Behind the elbow reducer of a robot arm is a cast aluminium wall that has been bored through so that two bearing seats could be cut in line. Close that hole for good. Grease lies on the reducer's side and cables on the other.

From the cable side, the wall has a 66 mm bore 7.5 mm long, then a 71.4 mm counterbore 2 mm deep. The reducer's ring seats flush with the end of the counterbore, so nothing may pass that plane. The part goes in from the reducer's side, before the reducer.

The cable side must also hold a harness bracket, by two M3 screws at x = -9 and x = -2, both 28 mm below the bore's centre. The harness pulls with about 10 N. The joint runs warm, and the part is never removed. 1,500 a year.

A press fit closes the bore without screws that could leak or take up room. Aluminium 6061 expands much like the cast housing, so the fit holds when the joint warms up.

The plug is turned with a 66.06 mm body, 0.06 mm larger than its bore, and 8 mm long, so that it stands 0.5 mm out on the cable side and the bracket bears on it alone. Sealing compound fills what the press fit leaves. A 71 mm rim, 1.8 mm thick, stops it at the right depth and stays 0.2 mm below the reducer's seat.

The two M3 threads for the bracket are blind, because a through hole would let grease out. They are 6 mm deep. With the drill's point, about 2.3 mm of the 9.8 mm total thickness remains behind them.

CAD program (build123d, mm):

```python
"""J3 (elbow) wall plug.

z = 0 is the end on the cable side, and z runs toward the reducer. +y points down: the bracket's threads, 28 below the centre, lie at y = +28.
"""

import math
from collections import namedtuple
from build123d import *

CENTRE = (0, 0)
LEAD_IN = 0.3
PITCH = {2.5: 0.45, 3: 0.5, 4: 0.7, 5: 0.8, 6: 1, 8: 1.25, 12: 1}
RING_LEAD, LIP_LEAD, NOSE_DROP = 30, 15, 0.6  # lead-ins: degrees in a bore for an O-ring, degrees and depth on a tube for a seal's lip
Cut = namedtuple("Cut", "kind axis spots size start end frame", defaults=[Location()])


def polar(radius, angle, centre=CENTRE):
    return centre[0] + radius * math.cos(math.radians(angle)), centre[1] + radius * math.sin(math.radians(angle))


def spaced(count, first=0):
    return tuple(first + 360 * k / count for k in range(count))


def corners(width, height, centre=CENTRE):
    return [(centre[0] + u * width / 2, centre[1] + v * height / 2) for u, v in ((1, 1), (-1, 1), (-1, -1), (1, -1))]


Reducer = namedtuple("Reducer", "name ring thick ring_circle ring_holes hub height hub_circle hub_holes screw thread cup bore grams")
SIZE_20 = Reducer("size 20", 90, 14, 84, spaced(12, 15), 70, 26, 62, spaced(16), 3, 7, 50, 8, 810)
BRACKET_HOLES = (8.5, 15.5)
ARM_GAP = 46
DRUM_BACK = 10
J3_SEAT = ARM_GAP - SIZE_20.height
ELBOW_BRACKET = (-17.5, DRUM_BACK, -28)
J3_PLUG_BORE = 66
J3_PLUG_RIM = (71, 1.8)
J3_PLUG_SEAT = J3_SEAT - J3_PLUG_RIM[1] - 0.2
ELBOW_BRACKET_TAPS = Cut("tap", "Y", [(ELBOW_BRACKET[0] + h, ELBOW_BRACKET[2]) for h in BRACKET_HOLES], 3, DRUM_BACK, DRUM_BACK + 6)
Turned = namedtuple("Turned", "outside inside cuts grooves nose", defaults=[(), (), (), False])
NOSE_LONG = round(NOSE_DROP / math.tan(math.radians(LIP_LEAD)), 1)
J3_PLUG = Turned([(J3_PLUG_BORE + 0.06, J3_PLUG_SEAT - DRUM_BACK), J3_PLUG_RIM], [],
                 [Cut("tap", "Z", [(x, -z) for x, z in ELBOW_BRACKET_TAPS.spots], 3, 0, ELBOW_BRACKET_TAPS.end - DRUM_BACK)])


def point(axis, spot, level):
    u, v = spot
    return Vector({"X": (level, u, v), "Y": (u, level, v), "Z": (u, v, level)}[axis])


def seat(axis, spot, level, way=1, turn=0):
    """The place of a piece whose z runs along the axis (way = -1: against it)."""
    return Plane(point(axis, spot, level), point(axis, polar(1, turn), 0), point(axis, CENTRE, way)).location


def rod(axis, spot, diameter, start, end, taper_to=None):
    plane = Plane(seat(axis, spot, start, end - start, 40))
    if taper_to:
        return Solid.make_cone(diameter / 2, taper_to / 2, abs(end - start), plane)
    return Solid.make_cylinder(diameter / 2, abs(end - start), plane)


def outline(points, radii):
    """A flat face through the points, each corner rounded by its radius."""
    face = Face(Wire.make_polygon(points))
    for corner, radius in zip(points, radii):
        if radius:
            face = face.fillet_2d(radius, [face.vertices().sort_by_distance(corner)[0]])
    return face


def prism(axis, spots, start, end):
    """Spots are (u, v) or (u, v, corner radius)."""
    face = outline([point(axis, s[:2], start) for s in spots], [sum(s[2:]) for s in spots])
    return Solid.extrude(face, point(axis, CENTRE, end - start))


def slab(axis, spot, size, start, end):
    return prism(axis, [(*c, size[2]) for c in corners(size[0], size[1], spot)], start, end)


def spun(profile):
    """A body of revolution about z; the profile's points are (r, z) or (r, z, corner radius)."""
    face = outline([Vector(*polar(p[0], 40), p[1]) for p in profile], [sum(p[2:]) for p in profile])
    return Solid.revolve(face, 360, Axis.Z)


def pilot_hole(cut):
    """Diameter and depth of the drill that goes first."""
    depth = abs(cut.end - cut.start)
    if cut.kind == "tap":
        return cut.size - PITCH[cut.size], depth + 2 * PITCH[cut.size]
    return (cut.size - 0.2, depth + 1) if cut.kind == "ream" else (cut.size, depth)


def chips(cut, spot):
    """What one cut takes away at one of its spots."""
    way, depth = math.copysign(1, cut.end - cut.start), abs(cut.end - cut.start)
    if cut.kind in ("face", "slab"):
        return slab(cut.axis, spot, cut.size, cut.start, cut.end)
    if cut.kind in ("pocket", "backface", "backseat"):
        return rod(cut.axis, spot, cut.size[0], cut.start, cut.end)
    if cut.kind == "groove":
        radius, width, first, last = cut.size
        at = lambda r, a, side=0: point(cut.axis, polar(side * width / 2, a + 90, polar(r, a, spot)), cut.start)
        flanks = [Edge.make_three_point_arc(at(r, first), at(r, (first + last) / 2), at(r, last)) for r in (radius - width / 2, radius + width / 2)]
        ends = [Edge.make_three_point_arc(at(radius - width / 2, a), at(radius, a, side), at(radius + width / 2, a)) for a, side in ((first, -1), (last, 1))]
        return Solid.extrude(Face(Wire([flanks[0], ends[1], flanks[1], ends[0]])), point(cut.axis, CENTRE, way * depth))
    if cut.kind == "slot":
        length, width, turn = cut.size
        at = lambda end, angle: point(cut.axis, polar(width / 2, turn + end + angle, polar((length - width) / 2, turn + end, spot)), cut.start)
        ends = [Edge.make_three_point_arc(*[at(end, angle) for angle in (-90, 0, 90)]) for end in (0, 180)]
        flanks = [Edge.make_line(at(end, 90), at(end + 180, -90)) for end in (0, 180)]
        return Solid.extrude(Face(Wire([ends[0], flanks[0], ends[1], flanks[1]])), point(cut.axis, CENTRE, way * depth))
    if cut.kind == "vee":
        (length, turn), half = cut.size, depth * math.tan(math.radians(60))
        first = polar(-length / 2, turn, spot)
        section = [point(cut.axis, polar(side * half, turn + 90, first), cut.start) for side in (-1, 1)] + [point(cut.axis, first, cut.end)]
        return Solid.extrude(outline(section, ()), point(cut.axis, polar(length, turn), 0))
    if cut.kind == "seat":
        r = cut.size[0] / 2
        profile = [(r + LEAD_IN, 0), (r, LEAD_IN), (r, depth), (0, depth)]
    elif cut.kind == "funnel":
        r, slope = cut.size[0] / 2, math.tan(math.radians(RING_LEAD))
        profile = [(r + slope * depth, 0), (r - slope, depth + 1), (0, depth + 1)]
    else:
        drill, deep = pilot_hole(cut)
        profile = [(cut.size / 2, 0), (cut.size / 2, depth)] + [(drill / 2, depth), (drill / 2, deep)] * (cut.kind != "drill") + [(0, deep + 0.18 * drill)]
    return seat(cut.axis, spot, cut.start, way) * spun([(0, 0), *profile])


def machine(cuts):
    """Takes the cuts out of the part that is being built: faces and bores one by one, then all holes."""
    holes = [c for c in cuts if c.kind in ("drill", "ream", "tap")]
    for group in [[c] for c in cuts if c not in holes] + [holes] * bool(holes):
        add([c.frame * chips(c, s) for c in group for s in c.spots], mode=Mode.SUBTRACT)


def stepped(steps, way, edge=LEAD_IN):
    """Points (r, z) along steps, with a chamfer on every edge that stands out; way is 1 outside and -1 in a bore."""
    points, z = [], 0
    for k, (d, length) in enumerate(steps):
        before, after = [not 0 <= n < len(steps) or way * (d - steps[n][0]) > 1 for n in (k - 1, k + 1)]
        points += [(d / 2 - way * edge, z), (d / 2, z + edge)] if before else [(d / 2, z)]
        z += length
        points += [(d / 2, z - edge), (d / 2 - way * edge, z)] if after else [(d / 2, z)]
    return points


def outer_profile(piece):
    *points, (r, z), tip = stepped(piece.outside, 1)
    return [*points, (r, tip[1] - NOSE_LONG), (r - NOSE_DROP, tip[1])] if piece.nose else [*points, (r, z), tip]


def inner_profile(piece):
    return stepped(piece.inside, -1, 0.1 if piece.nose else LEAD_IN)


piece = J3_PLUG

outside = outer_profile(piece)
with BuildPart() as part:
    with BuildSketch(Plane.XZ):
        Polygon(*outside, *reversed(inner_profile(piece) or [(0, 0), (0, outside[-1][1])]), align=None)
        for mouth, floor, start, width in piece.grooves:
            with Locations((mouth / 2, start + width / 2)):
                Rectangle(abs(floor - mouth), width, mode=Mode.SUBTRACT)
    revolve(axis=Axis.Z)
    machine(piece.cuts)

result = part.part
```
